Main deck of an indoor rover, kept dry. Positions from the underside's centre, x forward, mm.

- Tyres 152.4 x 32 at y ±195, axles 25.4 below.
- Wheel blocks below: M6 at (±25.4, ±159). Gearboxes rise 14 within x -36 to 21, y ±(99 to 124).
- Posts above: M6 at (±91, ±167), 150 N together.
- Arm base above: M4 at x 105, 143, 181, y ±67; 5 N m. Its plugs at (107, ±20) are reached from below.
- Casters below: three 3.5 thread-cutting screws, 7.1 deep, on a 42 circle about (±195, 0), one of them nearest the deck's centre; boards lie above.
- Boards above, M3: 70 x 62 about (-12, -38), 92 x 67 about (-5, 48), 22 x 40 about (98, 120), and (-184, ±69), (-140, ±69), (-177, ±7), (-121, ±33).
- USB hub: (58, -90), (58, -14). Fuses below: (75, ±105), (75, ±139). Both take 2.9 tapping screws, 7.5 deep.
- Leads cross at (-98, ±127), (-92, -58).
- At most 500 wide; one yearly.

Open boards sit on this deck and many small screws go into it, so I use HDPE: it insulates and takes threads directly. It is routed from 9.5 mm sheet as a 454 mm disc.

- Wheel wells are 164 long. At the underside the tyre is 144 long, which leaves 10 at each end. The inner edge at y 176 clears the tyre by 3.
- The gearboxes stand higher than the deck is thick, so they pass through slots of 98 x 32.
- The wheel blocks' screws are countersunk, which keeps the top flat.
- Caster screws get blind pilots, 2.7 across and 7.7 deep, drilled from below. About 1 mm of skin stays under the boards. The fuses' pilots are blind too.
- Two 30 mm holes let fingers reach the arm base's plugs. Leads pass through 14 mm holes.

CAD program (build123d, mm):

```python
"""Lower deck. Its top lies on z = 0, and its underside, the brief's datum, on z = -9.5."""

import math
from collections import namedtuple
from build123d import *

CLEAR = {2: 2.3, 2.5: 2.8, 3: 3.4, 3.5: 3.8, 4: 4.5, 6: 6.6}
SUNK_HEAD = {3: (6.72, 2), 6: (13.44, 4)}  # ISO 10642: diameter, key
PILOT = {2.2: 1.7, 2.9: 2.3, 3.5: 2.7}
DECK_D, DECK_T = 454, 9.5
BLOCK_Y = 159
BLOCK_PITCH = 50.8
POST_X = 91
POST_Y = 167
WELL_L, WELL_Y, WELL_R = 164, 176, 6  # wheel wells
GEAR_SLOT_L, GEAR_SLOT_W, GEAR_SLOT_R, GEAR_SLOT_X, GEAR_SLOT_Y = 98, 32, 10, -23, 112
LEAD_HOLE_D, MOTOR_LEAD_X, MOTOR_LEAD_Y = 14, -98, 127
BATTERY_LEAD_X, BATTERY_LEAD_Y = -92, -58
REACH_D, REACH_Y = 30, 36  # fingers reach the turntable servo's plugs from under the deck
FUSE_X = 75
FUSE_Y = 122
FUSE_PITCH = 34
FUSE_PILOT_L = 8
CASTER_X = 195
CASTER_SCREW_D = 3.5
PLATE_PCD = 42
PLATE_PILOT_L = 7.7
Servo = namedtuple("Servo", "width nose tail depth tabs rows edge end horn boss pcd holes screw")
MEDIUM = Servo(40, 13, 48, 41, 34, (-8, 14, 36), 2.7, 11, 28, 10, 22, 8, 2.5)  # Dynamixel MX-64, the servo in the arm base
SOCKET_BACK = 12
ARM_X = 143
BOX_FOOT_PITCH = 38
BOX_BOLT_Y = 67
TERMINAL_X = 31
POWER_PROP_Y = 33
POWER_X = -153
POWER_HOLES = [(x, y) for x in (-31, 13) for y in (-69, 69)]
SWITCH_X = -24
SWITCH_POST_Y = 7
DRIVER_AT = (-12, -38)
DRIVER_HOLES = (70, 62)
CONTROLLER_AT = (-5, 48)
CONTROLLER_HOLES = (92, 67)
BUS_AT = (98, 120)
BUS_HOLES = (22, 40)
HUB_AT = (58, -52)
USB_HUB_PITCH = 76
HIGH = (Align.CENTER, Align.CENTER, Align.MAX)
SIDES = (-1, 1)


def grid(a, b):
    return [(i * a / 2, j * b / 2) for i in SIDES for j in SIDES]


def ring(pcd, count, start=0):
    return [polar(pcd / 2, start + 360 * k / count) for k in range(count)]


def polar(r, angle):
    return (r * math.cos(math.radians(angle)), r * math.sin(math.radians(angle)))


def shifted(points, by):
    return [(x + by[0], y + by[1]) for x, y in points]


def facing(origin, z, x=None):
    return Plane(origin, x_dir=x, z_dir=z).location


def drilled(d, depth):
    """A blind hole with the drill's point, at the current locations."""
    Cylinder(d / 2, depth, align=HIGH, mode=Mode.SUBTRACT)
    with Locations((0, 0, -depth)):
        Cone(0, d / 2, 0.3 * d, align=HIGH, mode=Mode.SUBTRACT)


POSTS = grid(2 * POST_X, 2 * POST_Y)
BLOCK_SCREWS = grid(BLOCK_PITCH, 2 * BLOCK_Y)
BOX_BOLTS = [(k * BOX_FOOT_PITCH, s * BOX_BOLT_Y) for k in (-1, 0, 1) for s in SIDES]
CASTER_SCREWS = ring(PLATE_PCD, 3, 180)  # two lead, and share the prying of a bump
CASTER_PILOTS = [(s * (CASTER_X + x), y) for s in SIDES for x, y in CASTER_SCREWS]
HUB_SCREWS = shifted([(0, s * USB_HUB_PITCH / 2) for s in SIDES], HUB_AT)
FUSE_EARS = [(0, s * FUSE_PITCH / 2) for s in SIDES]
FUSE_SCREWS = [p for s in SIDES for p in shifted(FUSE_EARS, (FUSE_X, s * FUSE_Y))]
STANDOFFS = shifted(grid(*DRIVER_HOLES), DRIVER_AT) + shifted(grid(*CONTROLLER_HOLES), CONTROLLER_AT) + shifted(grid(*BUS_HOLES), BUS_AT)
POWER_PROPS = [(TERMINAL_X + 1, s * POWER_PROP_Y) for s in SIDES]  # posts between the terminals
PANEL_POSTS = POWER_HOLES + [(SWITCH_X, s * SWITCH_POST_Y) for s in SIDES]
POWER_STANDOFFS = shifted(PANEL_POSTS + POWER_PROPS, (POWER_X, 0))
LEAD_HOLES = [(MOTOR_LEAD_X, s * MOTOR_LEAD_Y) for s in SIDES] + [(BATTERY_LEAD_X, BATTERY_LEAD_Y)]
REACH_HOLES = [(ARM_X - MEDIUM.tail + SOCKET_BACK, s * REACH_Y) for s in SIDES]

with BuildPart() as deck:
    with BuildSketch():
        Circle(DECK_D / 2)
        with Locations(*[(0, s * (WELL_Y + DECK_D / 4)) for s in SIDES]):
            RectangleRounded(WELL_L, DECK_D / 2, WELL_R, mode=Mode.SUBTRACT)
        with Locations(*[(GEAR_SLOT_X, s * GEAR_SLOT_Y) for s in SIDES]):
            RectangleRounded(GEAR_SLOT_L, GEAR_SLOT_W, GEAR_SLOT_R, mode=Mode.SUBTRACT)
    extrude(amount=-DECK_T)
    with Locations(*LEAD_HOLES):
        Hole(LEAD_HOLE_D / 2)
    with Locations(*REACH_HOLES):
        Hole(REACH_D / 2)
    with Locations(*POSTS):
        Hole(CLEAR[6] / 2)
    with Locations(*BLOCK_SCREWS):
        CounterSinkHole(CLEAR[6] / 2, SUNK_HEAD[6][0] / 2, counter_sink_angle=90)
    with Locations(*shifted(BOX_BOLTS, (ARM_X, 0))):
        Hole(CLEAR[4] / 2)
    with Locations(*STANDOFFS, *POWER_STANDOFFS):  # M3
        Hole(3 / 2)
    with Locations(*HUB_SCREWS):
        Hole(PILOT[2.9] / 2)
    with Locations(*[facing((x, y, -DECK_T), (0, 0, -1)) for x, y in CASTER_PILOTS]):
        drilled(PILOT[CASTER_SCREW_D], PLATE_PILOT_L)
    with Locations(*[facing((x, y, -DECK_T), (0, 0, -1)) for x, y in FUSE_SCREWS]):
        drilled(PILOT[2.9], FUSE_PILOT_L)

result = deck.part
```
